- Supports one side of a heavy machine deck, lengthwise, inside a welded steel base. Two per machine, 20 a year.
- Datum: floor level at the middle of the base's front edge.
- It fills the length between two end rails, whose inner faces are 50 and 1,350 mm back.
- The deck's 8 mm carrying plate lies on it, underside 702 mm high.
- Two cross members, 50 mm wide, pass below at 315 and 1,025 mm back; their tops are 652 mm high.
- Sideways it may occupy 222 to 301 mm from the centre line: deck bolts end on one side, a gutter begins on the other.
- Load: 1,300 N, spread evenly.
- Coolant may drip from above.

With 50 mm of height between plate and cross members, a 50 × 50 × 2.5 mm square tube in S235 fills the space and rests on both crossings. It is sawn to 1,300 mm and welded to the end rails.

The crossings matter more than the wall. At 1 N/mm, a tube held only at its ends would sag 5 × 1300⁴ / (384 × 210,000 × 169,000) = 1.0 mm. The longest length between crossings is 710 mm, and even taken as a separate beam it sags 0.09 mm.

Welding closes both ends, so a 4 mm hole lets the hot air out. It is in the underside, where drips from above don't run in, and at mid-length, clear of the cross members.

The model, in CadQuery:

```python
"""Deck bearer. The origin is the tube's middle: 700 mm behind the brief's datum, 677 mm above it and 255 mm to the left or right. y runs lengthwise, z up."""

import cadquery as cq

DEPTH = 1400
TUBE, TUBE_WALL, TUBE_R = 50, 2.5, 5
LONG_L = DEPTH - 2 * TUBE


def box_tube(length, size=TUBE, wall=TUBE_WALL, r=TUBE_R):
    inner = size - 2 * wall
    bore = cq.Workplane("XY").box(inner, length, inner).edges("|Y").fillet(r - wall)
    return cq.Workplane("XY").box(size, length, size).edges("|Y").fillet(r).cut(bore)


vent = cq.Workplane("XY", origin=(0, 0, -TUBE / 2)).circle(4 / 2).extrude(TUBE_WALL)  # vent for welding
tube = box_tube(LONG_L).cut(vent)

result = tube
```
